- A fixed axle for a track wheel on a crawler. The wheel turns on two ball bearings with a 25 mm bore, centred 64 mm to each side of the middle.
- It spans two steel plates, each 8 mm thick, with inner faces 184 mm apart and 25.3 mm holes.
- Bearings, spacer and sleeves fill the 184 mm between the plates and must be clamped there.
- Worst load: 9.5 kN across the axle at the idler, shared by both bearings.
- Room: 40 mm outside each plate.
- It must come out sideways, with the wheel in place.
- Wet gravel and mud. 240 a year.

Nothing may stand proud of the bearing size, or the axle could not be drawn out sideways. So it is a plain shank of 24.95 mm with a smaller M20 thread at each end, turned from C45 bar and zinc plated.

Each bearing passes 4.75 kN into the axle 32 mm from the middle of its plate. That gives 152 N m, and 152,000 / 1,525 mm³ = 100 MPa, well below the yield of C45.

The shank is 198 mm long, 1 mm short of each plate's outer face. A longer shank would stop the nuts before they press on the plates. Plain 20 mm bar between shank and thread would stop them too: the thread ends 3 mm outside the plate, just where the nut meets its 3 mm washer, and would leave nothing to clamp the bearing stack with. So a groove of 16.4 mm diameter, 4 mm long, lies there at each end. The nut's 17.3 mm bore can pass over it, and it is hardly thinner than the thread's own core of 16.9 mm. Each end stands 33 mm outside its plate, enough for a 3 mm washer and a 24 mm lock nut. Both ends are alike, so it cannot be fitted the wrong way round.

The model, in FreeCAD:

```python
"""Short axle."""

import math
import FreeCAD as App
import Part
from FreeCAD import Vector

AXLE_D = 25
FRAME_T = 8
FRAME_IN = 92


def half_section(profile):
    """A face through corners (diameter, z), (diameter, z, radius) or (diameter, z, -chamfer)."""
    spots, runs = [Vector(q[0] / 2, 0, q[1]) for q in profile], []
    for k, (at, corner) in enumerate(zip(spots, profile)):
        size = corner[2] if len(corner) > 2 else 0
        back = (spots[k - 1] - at).normalize()
        on = (spots[(k + 1) % len(spots)] - at).normalize()
        half = back.getAngle(on) / 2
        leg = size / math.tan(half) if size > 0 else -size
        crown = at + (back + on).normalize() * (size / math.sin(half) - size) if size > 0 else None
        runs.append((at + back * leg, crown, at + on * leg))
    edges = []
    for (start, crown, end), following in zip(runs, runs[1:] + runs[:1]):
        if crown is not None:
            edges.append(Part.Arc(start, crown, end).toShape())
        elif (end - start).Length > 1e-6:
            edges.append(Part.LineSegment(start, end).toShape())
        if (following[0] - end).Length > 1e-6:
            edges.append(Part.LineSegment(end, following[0]).toShape())
    return Part.Face(Part.Wire(edges))


def round_body(profile):
    """A profile of corners (diameter, z) revolved about z."""
    return half_section(profile).revolve(Vector(0, 0, 0), Vector(0, 0, 1), 360)


def make_axle(inside):
    """inside: half the room between the plates that it is bolted through."""
    shank, tip = inside + FRAME_T - 1, inside + FRAME_T + 33
    # the nut's bore passes over the groove between shank and thread, so that the nut can clamp
    half = [(AXLE_D - 0.05, shank, -0.5), (16.4, shank, 1), (16.4, shank + 4, 0.4), (20, shank + 4), (20, tip, -1.7), (0, tip)]
    return round_body([(d, -z, *rest) for d, z, *rest in half[::-1]] + half)


result = make_axle(FRAME_IN)
Part.show(result)
```
